Grit must not reach the 1.4 mm nozzles of a washing head: grains over 1 mm have to stay behind in this part. It passes 30 l/min of hot water from inside to outside.

It lives in a round cage with a flat, closed floor. From that floor, the cage's bore is 19 mm at 0 to 1 mm, 21 mm at 1 to 8 mm, and 19 mm again at 8 to 9 mm. Above that comes a G1/2 female thread, bored 19 mm, and this is the only way in and out. Eight 6 mm holes lead out through the cage's wall, centred 4.5 mm above the floor.

The part must stay put without fasteners, and users take it out to rinse it. We make 300 washing heads a year, with one in each.

An open ring of 0.5 mm 316 sheet does this, with no weld but the tacks of a strip over its seam. The laser cuts the blank with its holes. The ring is drawn at 19.1 mm, but 0.1 mm of spring would be lost in the scatter of the bending. So it is bent 8° less, 348° instead of 356°, and opens to 18.6 × 356 / 348 + 0.5 = 19.5 mm when free. In the 19 mm bore it springs against both lands and holds itself; squeezed a little, it goes in through the port.

It is 9 mm tall, so its two plain edges lie on the lands. Six rows of 44 square holes, 0.7 mm wide, all open into the wider part of the cage, where water runs round to the eight outlets. Webs of about 0.5 mm remain between the holes.

The open area is 264 × 0.49 = 129 mm², so 30 l/min passes at 3.9 m/s. The holes are half the nozzle's bore.

The seam is 0.7 mm at 19.1 mm across. At 19 mm it closes by π × 0.1 = 0.3 to 0.4 mm. That stops round grains, but through a bare seam a flake under 0.4 mm thick would slip edge-on, even one over 1 mm wide that the holes hold back. So a strip of the same sheet, 4.6 mm wide and 9 mm tall, is tacked inside one end, reaches 18° past that end and covers the seam. There it is set in by 0.05 mm, and only a film thinner than that can creep past it. At the top the seam stays open, but only 0.4 × 0.55 mm, less than a hole. The other end slides over the strip, so the ring still closes to go in through the port. In the free ring the seam is 12° or 2 mm wide, so the strip still lies 6° or 0.9 mm under the other end and doesn't catch on it. A longer blank won't do instead: with a seam of 0.1 mm the ring could close by only 0.1 / π = 0.03 mm, and a slightly narrow bore would jam it.

The strip costs the weld that a plain ring saves, and it takes the place of three columns of holes. With them, 30 l/min would pass at 3.6 m/s.

CAD program (FreeCAD, mm):

```python
"""Strainer."""

import math
import FreeCAD as App
import Part
from FreeCAD import Vector

STRAINER_T, STRAINER_H, STRAINER_GAP = 0.5, 9, 0.7  # it goes in through the port, down to the cage's floor, and the gap closes to 0.4
STRAINER_D = 19.1  # as drawn; it is bent 8 degrees less, and is about 19.5 when free
STRIP_ON, STRIP_PAST, STRIP_SLIP = 2, 3, 0.05  # the strip over the seam: tacked on one end and reaching past it, both measured round the ring's outside, and its room under the other end
MESH, MESH_ROWS, MESH_COLUMNS, MESH_PITCH = 0.7, 6, 44, 1.2

ORIGIN, AXIS_Z = Vector(0, 0, 0), Vector(0, 0, 1)


def half_section(corners):
    points = [Vector(d / 2, 0, z) for d, z in corners]
    return Part.Face(Part.makePolygon(points + points[:1]))


STRAINER_WRAP = 360 - math.degrees(2 * STRAINER_GAP / STRAINER_D)

bore = STRAINER_D - 2 * STRAINER_T
strainer = half_section([(bore, 0), (STRAINER_D, 0), (STRAINER_D, STRAINER_H), (bore, STRAINER_H)]).revolve(ORIGIN, AXIS_Z, STRAINER_WRAP)

# The strip is of the same sheet: first the part that is tacked on, then the part that slides under the other end
for start, length, outside in ((-STRIP_ON, STRIP_ON, bore), (0, STRIP_PAST, bore - 2 * STRIP_SLIP)):
    inside = outside - 2 * STRAINER_T
    section = half_section([(inside, 0), (outside, 0), (outside, STRAINER_H), (inside, STRAINER_H)])
    strip = section.revolve(ORIGIN, AXIS_Z, math.degrees(2 * length / STRAINER_D))
    strip.rotate(ORIGIN, AXIS_Z, STRAINER_WRAP + math.degrees(2 * start / STRAINER_D))
    strainer = strainer.fuse(strip).removeSplitter()

step = STRAINER_WRAP / (MESH_COLUMNS + 4)  # the strip takes the place of three columns
holes = []
for row in range(MESH_ROWS):
    z = STRAINER_H / 2 + MESH_PITCH * (row - (MESH_ROWS - 1) / 2)
    for column in range(MESH_COLUMNS):
        hole = Part.makeBox(4 * STRAINER_T, MESH, MESH, Vector(STRAINER_D / 2 - 2 * STRAINER_T, -MESH / 2, z - MESH / 2))
        hole.rotate(ORIGIN, AXIS_Z, (3 + column) * step)
        holes.append(hole)

result = strainer.cut(holes)
Part.show(result)
```
